- Insulates one slot of a stator core from the copper wires in it.
- Datum: the motor axis and the core's end faces, 110 mm apart.
- Slot: 5.6 mm wide at 42 mm radius, where the tooth tips begin. Its flanks open outward by 7.5 degrees each into a round floor of 3.75 mm radius that touches 53.2 mm radius.
- Wires: 0.9 mm enamelled copper, pulled in along the slot. Past the core they run straight for 4 mm, then turn aside.
- A separate closure lies inside the liner's open edges.
- Up to 650 V to the core; 155 °C; dipped in varnish afterwards.
- The core's end edges are sharp from stamping.
- 120,000 a year.

The wires need the slot's room, so the liner should be as thin as handling allows. I use 0.25 mm polyester film faced with aramid paper. The film insulates; the aramid takes heat, varnish and the rub of wires being drawn in.

It's a U, cut on a steel-rule die and folded hot over a form to the slot's own shape, so no corner is left hollow behind it. Its edges stop at 42 mm radius, right under the tooth tips. That covers the whole flank and leaves the mouth open for winding.

The length is 116 mm. The 3 mm that stands out at each end keeps the wires off the sharp edge of the core and lengthens the surface path to it, and it still ends before the wires turn.

Plain ends wouldn't hold the liner there. The wires drag on it as they're drawn in, and a shift of 3 mm would leave one end flush with the core, with only enamel between copper and sharp edge. So each end has a cuff on both flanks: 2.5 mm of the sheet folded back on the outside, its edge facing the core's end face. The liner can shift only 0.5 mm either way, and at least 2.5 mm always stands out. The round floor has no cuff, because the insulation between the phases lies close behind it.

The blank is 121 mm long over the cuffs. To slide in from one end, the liner is pinched by 0.25 mm a side, and its leading cuffs spring out past the core.

The model, in CadQuery:

```python
"""Slot liner. z is the motor axis, and z = 0 lies midway between the core's end faces."""

import math
import cadquery as cq

STACK_L = 110
SLOTS = 24
SHOULDER_R = 42
SLOT_FLOOR_R = 53.2
TOOTH_W = 5.4
SLOT_PITCH = 360 / SLOTS
SLOT_CENTRE_R = (SLOT_FLOOR_R + TOOTH_W / 2) / (1 + math.sin(math.radians(SLOT_PITCH / 2)))  # of the round floor between two parallel teeth
LINER_T = 0.25
CUFF = 3
FOLD_L = 2.5  # folded back outside each flank, to catch on the core's end face
FOLD_R = 48.5  # the folds end here, short of the round floor


def polar(radius, angle):
    return radius * math.cos(math.radians(angle)), radius * math.sin(math.radians(angle))


def slot_half(radius, inset=0.0):
    """Half the width of a slot between parallel teeth."""
    angle = math.radians(SLOT_PITCH / 2)
    return (radius * math.sin(angle) - TOOTH_W / 2 - inset) / math.cos(angle)


def pear(inset, *points):
    """A slot along x: these corners on one side of its mouth, straight flanks and a round floor."""
    along, across = polar(SLOT_FLOOR_R - SLOT_CENTRE_R - inset, 90 + SLOT_PITCH / 2)
    flank = [*points, (SLOT_CENTRE_R + along, across)]
    return (
        cq.Workplane("XY")
        .polyline([*reversed(flank), *((x, -y) for x, y in flank)])
        .threePointArc((SLOT_FLOOR_R - inset, 0), flank[-1])
        .close()
    )


def slot_filling(inset, start):
    return pear(inset, (start, slot_half(start, inset)))


liner = (
    slot_filling(0, SHOULDER_R)
    .extrude(STACK_L / 2 + CUFF, both=True)
    .cut(slot_filling(LINER_T, SHOULDER_R - 1).extrude(STACK_L / 2 + CUFF, both=True))
)

# the folds, pressed flat against the flanks
folds = (
    slot_filling(-LINER_T, SHOULDER_R)
    .extrude(FOLD_L)
    .cut(slot_filling(0, SHOULDER_R - 1).extrude(FOLD_L))
    .cut(
        cq.Workplane("XY")
        .box(SLOT_FLOOR_R, SLOT_FLOOR_R, FOLD_L, centered=(False, True, False))
        .translate((FOLD_R, 0, 0))
    )
)
for start in (-STACK_L / 2 - CUFF, STACK_L / 2 + CUFF - FOLD_L):
    liner = liner.union(folds.translate((0, 0, start)))

result = liner
```
